- Job: show the speed of a laboratory stirrer, up to 1,500 rpm, to someone standing at the bench. It lies flat and is read from above through a glass top.
- Datum: middle of the display in plan; z = 0 on the upper face of its circuit board.
- Circuit board: 1.6 mm thick, with twelve 0.8 mm holes in two rows of six. Pitch 2.54 mm, rows 10.16 mm apart, centred on the datum.
- Window above: 42 x 14 mm, centred, filled with smoked film whose back is at z = 8. The display must not touch the film.
- Supply: 5 V, at most 0.3 W. The driver lights one digit at a time over shared segment lines.
- Closed in behind the glass, at 5 to 40 °C, with no outside load.
- Quantity: 4,000 a year.

A speed of 1,500 rpm takes four digits. They are white LED digits in a plastic body, bought as a finished module, since 4,000 a year would hardly repay tooling for a special one.

The body is 40.3 x 12.8 mm, so it lies within the outline of the 42 x 14 mm window above, with 0.85 mm to spare at each end and 0.6 mm along each side. At 7.5 mm high it brings the digits close to the film and still leaves 0.5 mm of air.

Each digit is about 10 mm tall, which uses most of the window's depth. The digits stand 10 mm apart and slant by 8°; their segments are 1.3 mm wide.

Seven shared segment lines and four digit lines need eleven connections, and the twelve pins cover them. The pins are 0.5 mm thick, so they drop easily into the 0.8 mm holes. At 3 mm long they pass the board by 1.4 mm, enough to solder.

CAD program (build123d, mm):

```python
"""Display."""

from math import radians, tan
from build123d import *

DIGIT, DIGIT_PITCH, DIGIT_SLANT, SEGMENT_W = (5.4, 9), 10, 8, 1.3
DISPLAY, SEGMENT_DEPTH = (40.3, 12.8, 7.5), 0.2
PIN_D = 0.5
PIN_L = 3
PIN_PITCH = 2.54
DISPLAY_PINS = [(-row * (n - 2.5) * PIN_PITCH, row * 2 * PIN_PITCH) for row in (-1, 1) for n in range(6)]
UP = (Align.CENTER, Align.CENTER, Align.MIN)
DOWN = (Align.CENTER, Align.CENTER, Align.MAX)


def slope(angle):
    return tan(radians(angle))


w, h = DIGIT
bars = [(0, y) for y in (-h / 2, 0, h / 2)] + [(x, y) for x in (-w / 2, w / 2) for y in (-h / 4, h / 4)]
with BuildPart() as display:
    Box(*DISPLAY, align=UP)
    with Locations(*DISPLAY_PINS):
        Cylinder(PIN_D / 2, PIN_L, align=DOWN)
    with BuildSketch(Plane.XY.offset(DISPLAY[2])):
        for x, y in bars:
            with GridLocations(DIGIT_PITCH, 0, 4, 1), Locations((x + y * slope(DIGIT_SLANT), y)):
                SlotOverall((h / 2 if x else w) - SEGMENT_W / 1.5, SEGMENT_W, rotation=90 - DIGIT_SLANT if x else 0)
    extrude(amount=-SEGMENT_DEPTH, mode=Mode.SUBTRACT)

result = display.part
```
